A wire feeder of about 0.3 kg has to stand 56 mm in front of the tool plate of a soldering robot, because its motor, 25 mm across and 52 mm long, hangs off its back. Measured from the feeder's lower left rear corner, with x to the right and z up, the feeder's M3 screws come through at x = 4.5, z = 4 and 52 mm higher, and reach 6 mm in; the tool plate's M4 screws come from behind at x = 6, z = 16 and 43, and reach 8 mm in; the motor's side starts at x = 18.5, and the feeder is 61 mm high. The head starts and stops at up to 12 m/s²; 150 a year.

One solid bar beside the motor bridges the gap. It is milled from 6061 plate, 12 mm wide, 56 mm deep and 61 mm high, and leaves 6.5 mm to the motor's side and 4 mm behind its end.

The load is small: 0.3 kg under gravity and 12 m/s² gives about 7 N. The threads set the width instead. An M4 thread in the middle of 12 mm has 4 mm of metal on each side.

The full height of 61 mm lets the M3 threads sit 52 mm apart, so the feeder can't rock. They are 8 mm deep in the front face; the two M4 threads in the rear face are 10 mm deep. All four are blind and lie in two opposite faces, which are milled parallel, so the wire hangs true to the tool plate.

CAD program (FreeCAD, mm):

```python
"""Feeder bar. The origin is on the wire's line, at the feeder's foot; the feeder's lower left rear corner lies at x = -24, y = 16, z = 0, and y runs to the rear."""

import FreeCAD as App
import Part
from FreeCAD import Vector

FRONT = Vector(0, -1, 0)
BACK = Vector(0, 1, 0)


def spots(way, points):
    """Places of holes and screws: each lies on a face that looks this way."""
    return [(Vector(*point), way) for point in points]


def sunk(places, depth):
    """The same places, further down their holes."""
    return [(point - way * depth, way) for point, way in places]


PITCH = {2.5: 0.45, 3: 0.5, 4: 0.7, 5: 0.8, 6: 1, 8: 1.25}  # ISO metric coarse
TOOL = Vector(-184, 365, 328)
PLATE_Y = 35
FEEDER = TOOL + Vector(-91, -37, 189)
FEEDER_X = (-24, 19)
FEEDER_Y = (-6, 16)
FEEDER_H = 61
ROLLER_Z = (39, 14)
FACE_SCREWS = {x: spots(FRONT, [(x, FEEDER_Y[0], z) for z in heights]) for x, heights in ((-19.5, (4, 56)), (15, (4, sum(ROLLER_Z) / 2, 56)))}
FEEDER_BAR_W = 12
FEEDER_BAR_SCREWS = spots(BACK, [(FEEDER_X[0] + FEEDER_BAR_W / 2, TOOL.y + PLATE_Y - FEEDER.y, z) for z in (16, 43)])


def holes(shape, places, d, depth):
    for point, way in places:
        shape = shape.cut(Part.makeCylinder(d / 2, depth, point, way * -1))
    return shape


def tap_drill(m):
    return round(m - PITCH[m] + 0.001, 1 if m > 3 else 2)


def tapped(shape, places, m, depth):
    """Blind threads; the drill goes three pitches deeper."""
    shape = holes(shape, places, m, depth)
    return holes(shape, places, tap_drill(m), depth + 3 * PITCH[m])


back = FEEDER_BAR_SCREWS[0][0].y
part = Part.makeBox(FEEDER_BAR_W, back - FEEDER_Y[1], FEEDER_H, Vector(FEEDER_X[0], FEEDER_Y[1], 0))
part = tapped(part, sunk(next(iter(FACE_SCREWS.values())), FEEDER_Y[1] - FEEDER_Y[0]), 3, 8)
part = tapped(part, FEEDER_BAR_SCREWS, 4, 10)

result = part
Part.show(result)
```
